This housing carries a moving-coil actuator's guide, motor, encoder and plugs; 300 a year. Datum: x from the left side (seen from the front, cover down), y from the front, z from the cover's outside.

Front, at z10: host M3 x3/62, 4 mm pin x32, 3 mm pin x48; nose x18 (Ø20×1.9 with a flat at z1.1 to clear the cover, spigot Ø10.9, three M1.6 on Ø16.6, one floorward); bumper Ø11.2; motor pins Ø2.5 x38/58.

Inside, M2 screws: rail 7 wide on z17, x26, y15/30/45/60; motor x35.5–62.5, y8.6–69.4, z1.5–18.5, screws x41.5/54.5, y66.4; stop post (28,78.6), back y86, 280 N rearward; cable post (51,76.8), z18.5, flat at x48; encoder bracket (6,17.5), (12,54), pin (8.5,60); earth (27,105.5).

Rear: M5 port with Ø2.5 barb, x14.5 z12; D plug x41 z8.5, jacks 33.3 apart.

Cover, 1 mm: M2 at (7,2.5), (29,2.5), (7,112.5), (62,83).

Room: 75×130×25.

Guide, motor and nose must line up, so one block of aluminium is milled from plate and nickel plated. At 300 a year a casting tool would not pay, as every seat needs milling anyway.

The outside is 65 x 115 mm, and 20 mm thick with the cover. The floor is 3 mm, enough for seven turns of M2 thread, and thins to 1.5 mm where the motor reaches z 18.5. The front wall is 8 mm, for M3 threads 5.5 mm deep. The rear wall is 1.5 mm at the plug but 9 mm at the port, which needs M5 thread and 3 mm of seat for the barb.

Low ribs give the rail a straight edge, stop the cable post turning and back the stop post: 280 N on 11 x 2 mm of rib is 13 MPa in shear. Pocket corners of 2.75 mm radius suit a 5 mm cutter. The nose recess breaks out through the floor, so a 7 mm notch blunts the thin edges. The floor also has four spare holes and a blind thread.

The model, in build123d:

```python
"""Body."""

from math import cos, radians, sin, tan
from build123d import *

WIDTH, LENGTH, THICK = 65, 115, 20
COVER_T = 1
EDGE_BREAK, CORNER_R, LEAD_IN = 0.2, 0.5, 0.3
ROD_X, AXIS_Z = 18, THICK / 2
STROKE, OVERTRAVEL = 25, 1  # the overtravel lies between each end of the stroke and its bumper
TO_FRONT_END = 10  # what is left of the stroke in front of the carriage, when it stands at CARRIAGE_Y
TO_REAR_END = STROKE - TO_FRONT_END
TO_FRONT_STOP, TO_REAR_STOP = TO_FRONT_END + OVERTRAVEL, TO_REAR_END + OVERTRAVEL
SIDE_WALL, FRONT_WALL, PORT_WALL, PLUG_WALL = 2, 8, 9, 1.5
FLOOR_Z, MOTOR_FLOOR_Z, MOTOR_FLOOR_X = 17, 18.5, 32  # the floor is thinner at the motor
POCKET_R = 2.75
PORT_BOSS_X, PORT_BOSS_R = 18.5, 0.3  # the thick part of the rear wall
CORNER_BLOCK = [(SIDE_WALL, 10.5), (8, 10.5), (11, FRONT_WALL)]  # backs the blind spare thread
SIDE_BOSS_X, SIDE_BOSS_Y, SIDE_BOSS_TOP, SIDE_BOSS_FOOT = 59.5, 83, 5, 14  # takes a cover screw
COVER_SCREW_Y = 2.5
COVER_SCREW_SPAN = 22
COVER_SCREWS = [(ROD_X - COVER_SCREW_SPAN / 2, COVER_SCREW_Y), (ROD_X + COVER_SCREW_SPAN / 2, COVER_SCREW_Y),
                (ROD_X - COVER_SCREW_SPAN / 2, LENGTH - COVER_SCREW_Y), (62, SIDE_BOSS_Y)]
COVER_THREAD, COVER_DRILL, COVER_THREAD_MOUTH = 3.7, 4.4, 2.6
MOUNT_X, MOUNT_THREAD, MOUNT_DRILL = (3, WIDTH - 3), 5.5, 6.5  # M3, to the host machine
DOWEL_X, DOWEL_D, DOWEL_DEPTH, DOWEL_DRILL = 32, 4, 5, 6  # for an ISO 2338 pin of the host machine
SLOT_X, SLOT_L, SLOT_W, SLOT_DEPTH = 48, 5, 3, 4
PORT_X, PORT_Z = 14.5, 12  # M5 air port
PORT_THREAD = 4.8
PORT_DEPTH = 6
BARB_SEAT = 2.5
EARTH_AT = (27, 105.5)
BLIND_SPARE_AT, BLIND_SPARE_THREAD, BLIND_SPARE_DRILL = (6, 7.5), 4, 5
TAP_DRILL = {1.6: 1.25, 2: 1.6, 3: 2.5, 5: 4.2}
M2_CLEAR = 2.2
M2_SUNK_HEAD = 3.8
HEAD_RIM = 0.3
M2_SINK = M2_SUNK_HEAD + 2 * HEAD_RIM  # countersink ISO 15065
RAIL_X, RAIL_PITCH, RAIL_FIRST = 26, 15, 15
RAIL_SCREWS = [(RAIL_X, RAIL_FIRST + RAIL_PITCH * i) for i in range(4)]
SPARE_HOLES = [(RAIL_X + 0.5, y + 2.7) for _, y in RAIL_SCREWS[:3]] + [(8.5, 50)]
RAIL_W = 7
RIB_W, RIB_H, RIB_Y = 2, 1, (14, 68)  # the rail's reference edge
NOSE_BORE = 11
BUMPER_L = 5
CRUSH_ROOM = 2.5
REAR_BUMPER_AT = (22, 8)
REAR_BUMPER_L = 6
POST_AT = (28, 78.6)
POST_FOOT_RIM = 3.4
POST_W = 10
POST_T = 5
RECESS_D = 20.6
RECESS_DEPTH = 2
SPIGOT_L = 4
NOTCH_W = 7  # blunts the feather edges where the recess breaks through the floor
NOSE_PCD = 16.6
NOSE_THREAD = 3.8
NOSE_DRILL = 4.5
NOSE_SCREWS = [(NOSE_PCD / 2 * cos(radians(a)), NOSE_PCD / 2 * sin(radians(a))) for a in (30, 150, 270)]
CARRIAGE_Y, CARRIAGE_L = RECESS_DEPTH + SPIGOT_L + BUMPER_L + TO_FRONT_STOP, 37
REAR_BUMPER_Y = CARRIAGE_Y + CARRIAGE_L + TO_REAR_STOP
POST_Y = REAR_BUMPER_Y + REAR_BUMPER_L
FIN_X = (11, 14)
MOTOR_X = 49
MOTOR_Y = 9.5
POLE_SEAT = 0.8
COIL_L = 15
SHOULDER_T = 1
END_T = 5
MOTOR_L = COIL_L + STROKE + 2 * (OVERTRAVEL + CRUSH_ROOM + SHOULDER_T + END_T)
WEB_MID = (END_T - POLE_SEAT) / 2  # dowel and threads cross the end plate midway between its outer face and the pole's pocket
PLATE_SPAN = MOTOR_L - 2 * WEB_MID
MOTOR_MID_Y = MOTOR_Y + MOTOR_L / 2
PLATE_SCREW_X = (-7.5, 5.5)
PIN_X = (-11, 9)
PIN_D = 2.5
BRACKET_SCREWS = [(6, 17.5), (12, 54)]
BRACKET_PIN = (8.5, 60)
DSUB_X, DSUB_Z = 41, 8.5
DSUB_SHELL = (26.2, 9.3, 6)
DSUB_TAPER = 10
DSUB_R = 2.6
DSUB_CLEAR = 0.3
JACK_SPAN = 33.3
JACK_CLEAR = 3.1
FLEX_R = 8
CLAMP_L = 7
CABLE_POST_W = 6
CABLE_POST_PLAY = 0.05
CABLE_POST_AT = (ROD_X + FIN_X[1] + 2 * FLEX_R + CABLE_POST_W / 2, 76.8)
Y = Vector(0, 1, 0)
Z = Vector(0, 0, 1)
ON_FOOT = (Align.CENTER, Align.CENTER, Align.MIN)


def facing(points, way):
    return Locations(*[Plane(p, z_dir=way).location for p in points])


def at_height(spots, z):
    return [(x, y, z) for x, y in spots]


def drill(points, way, d, depth):
    with facing(points, way):
        Cylinder(d / 2, depth, align=ON_FOOT, mode=Mode.SUBTRACT)


def sink(points, way, d):
    """A 90 degree countersink or lead-in, d across at the face."""
    with facing(points, way):
        Cone(d / 2, 0.5, d / 2 - 0.5, align=ON_FOOT, mode=Mode.SUBTRACT)


def tap_blind(points, way, size, thread, drilled):
    drill(points, way, TAP_DRILL[size], drilled)
    drill(points, way, size, thread)


def slab(x, y, z, mode=Mode.ADD):
    """A block between two limits on each axis."""
    with Locations((min(x), min(y), min(z))):
        Box(abs(x[1] - x[0]), abs(y[1] - y[0]), abs(z[1] - z[0]), align=(Align.MIN,) * 3, mode=mode)


def outline(corners, plane=Plane.XY):
    """A sketch through corners (x, y) or (x, y, radius)."""
    with BuildSketch(plane) as s:
        with BuildLine():
            Polyline(*[c[:2] for c in corners], close=True)
        make_face()
        for x, y, r in (c for c in corners if len(c) > 2):
            fillet(s.vertices().sort_by_distance((x, y, 0))[0], r)
    return s.sketch


def prism(corners, z0, z1, mode=Mode.ADD):
    extrude(outline(corners, Plane.XY.offset(z0)), z1 - z0, dir=Z, mode=mode)


def rectangle(x, y, r=None):
    return [(a, b, r) if r else (a, b) for a, b in ((x[0], y[0]), (x[1], y[0]), (x[1], y[1]), (x[0], y[1]))]


def d_shape(grow=0.0):
    """The outline of the D plug's shell, wide side up."""
    w, h, r = DSUB_SHELL[0] / 2 + grow, DSUB_SHELL[1] / 2 + grow, DSUB_R + grow
    lean = h * tan(radians(DSUB_TAPER))
    return [(lean - w + 0.4, -h, r), (w - lean - 0.4, -h, r), (w + lean - 0.4, h, r), (0.4 - w - lean, h, r)]


POCKET = [(x, y, POCKET_R) for x, y in (
    *CORNER_BLOCK, (WIDTH - SIDE_WALL, FRONT_WALL),
    (WIDTH - SIDE_WALL, SIDE_BOSS_Y - SIDE_BOSS_FOOT / 2), (SIDE_BOSS_X, SIDE_BOSS_Y - SIDE_BOSS_TOP / 2),
    (SIDE_BOSS_X, SIDE_BOSS_Y + SIDE_BOSS_TOP / 2), (WIDTH - SIDE_WALL, SIDE_BOSS_Y + SIDE_BOSS_FOOT / 2),
    (WIDTH - SIDE_WALL, LENGTH - PLUG_WALL), (PORT_BOSS_X, LENGTH - PLUG_WALL))]
POCKET += [(PORT_BOSS_X, LENGTH - PORT_WALL, PORT_BOSS_R), (SIDE_WALL, LENGTH - PORT_WALL, POCKET_R)]
MOTOR_FLOOR = [(MOTOR_FLOOR_X, FRONT_WALL, POCKET_R), *POCKET[3:9], (MOTOR_FLOOR_X, LENGTH - PLUG_WALL, POCKET_R)]
RIB = rectangle((RAIL_X - RAIL_W / 2 - RIB_W, RAIL_X - RAIL_W / 2), RIB_Y)
POST_X = (REAR_BUMPER_AT[0] - POST_W / 2, POST_AT[0] + POST_FOOT_RIM)
POST_RIB = rectangle((POST_X[0], POST_AT[0]), (POST_Y + POST_T, POST_Y + POST_T + RIB_W))  # takes the blow from the stop post
CABLE_POST_FACE = CABLE_POST_AT[0] - CABLE_POST_W / 2
CABLE_POST_RIB = rectangle((CABLE_POST_FACE - CABLE_POST_PLAY - RIB_W, CABLE_POST_FACE - CABLE_POST_PLAY),
                           (CABLE_POST_AT[1] - CLAMP_L / 2, CABLE_POST_AT[1] + CLAMP_L / 2))  # keeps the cable post from turning
FLOOR_THREADS = [*RAIL_SCREWS, *SPARE_HOLES, *BRACKET_SCREWS, POST_AT, EARTH_AT]
MOTOR_SCREWS = [(MOTOR_X + x, MOTOR_MID_Y + PLATE_SPAN / 2) for x in PLATE_SCREW_X]
FLOOR_SINKS = [*MOTOR_SCREWS, CABLE_POST_AT]
DSUB_CUTOUT = [(DSUB_X + x, DSUB_Z + z, r) for x, z, r in d_shape(DSUB_CLEAR)]
JACKS = [(DSUB_X + i * JACK_SPAN / 2, LENGTH, DSUB_Z) for i in (-1, 1)]
NOSE_THREADS = [(ROD_X + x, RECESS_DEPTH, AXIS_Z - y) for x, y in NOSE_SCREWS]
OUTSIDE = rectangle((0, WIDTH), (0, LENGTH), CORNER_R)

with BuildPart() as p:
    prism(OUTSIDE, COVER_T, THICK)
    chamfer(p.edges().group_by(Axis.Z)[-1], EDGE_BREAK)
    # pocket, motor floor, and the ribs that rail, stop post and cable post lie against
    prism(POCKET, COVER_T, FLOOR_Z, Mode.SUBTRACT)
    prism(MOTOR_FLOOR, FLOOR_Z, MOTOR_FLOOR_Z, Mode.SUBTRACT)
    prism(RIB, FLOOR_Z - RIB_H, FLOOR_Z)
    prism(POST_RIB, FLOOR_Z - RIB_H, FLOOR_Z)
    prism(CABLE_POST_RIB, FLOOR_Z, MOTOR_FLOOR_Z)
    # floor
    drill(at_height([*FLOOR_THREADS, BRACKET_PIN], FLOOR_Z), Z, 2, THICK - FLOOR_Z)
    tap_blind([(*BLIND_SPARE_AT, THICK)], -Z, 2, BLIND_SPARE_THREAD, BLIND_SPARE_DRILL)
    drill(at_height(FLOOR_SINKS, THICK), -Z, M2_CLEAR, THICK - MOTOR_FLOOR_Z)  # for the screws of motor and cable post, put in from outside
    sink(at_height(FLOOR_SINKS, THICK), -Z, M2_SINK)
    # rim
    tap_blind(at_height(COVER_SCREWS, COVER_T), Z, 2, COVER_THREAD, COVER_DRILL)
    sink(at_height(COVER_SCREWS, COVER_T), Z, COVER_THREAD_MOUTH)
    # front face
    drill([(ROD_X, 0, AXIS_Z)], Y, RECESS_D, RECESS_DEPTH)
    slab((ROD_X - NOTCH_W / 2, ROD_X + NOTCH_W / 2), (0, RECESS_DEPTH), (AXIS_Z, THICK), Mode.SUBTRACT)
    drill([(ROD_X, 0, AXIS_Z)], Y, NOSE_BORE, FRONT_WALL)
    sink([(ROD_X, RECESS_DEPTH, AXIS_Z)], Y, NOSE_BORE + 2 * LEAD_IN)
    tap_blind(NOSE_THREADS, Y, 1.6, NOSE_THREAD, NOSE_DRILL)
    tap_blind([(x, 0, AXIS_Z) for x in MOUNT_X], Y, 3, MOUNT_THREAD, MOUNT_DRILL)
    drill([(DOWEL_X, 0, AXIS_Z)], Y, DOWEL_D - 0.2, DOWEL_DRILL)
    drill([(DOWEL_X, 0, AXIS_Z)], Y, DOWEL_D, DOWEL_DEPTH)
    drill([(MOTOR_X + x, 0, AXIS_Z) for x in PIN_X], Y, PIN_D, FRONT_WALL)
    with BuildSketch(Plane.XZ):
        with Locations((SLOT_X, AXIS_Z)):
            SlotOverall(SLOT_L, SLOT_W)
    extrude(amount=-SLOT_DEPTH, mode=Mode.SUBTRACT)
    # rear face
    tap_blind([(PORT_X, LENGTH, PORT_Z)], -Y, 5, PORT_THREAD, PORT_DEPTH)
    drill([(PORT_X, LENGTH, PORT_Z)], -Y, BARB_SEAT, PORT_WALL)
    sink([(PORT_X, LENGTH - PORT_DEPTH, PORT_Z)], -Y, BARB_SEAT + 2 * LEAD_IN)
    extrude(outline(DSUB_CUTOUT, Plane.XZ.offset(-LENGTH)), PLUG_WALL, dir=-Y, mode=Mode.SUBTRACT)
    drill(JACKS, -Y, JACK_CLEAR, PLUG_WALL)

result = p.part
```
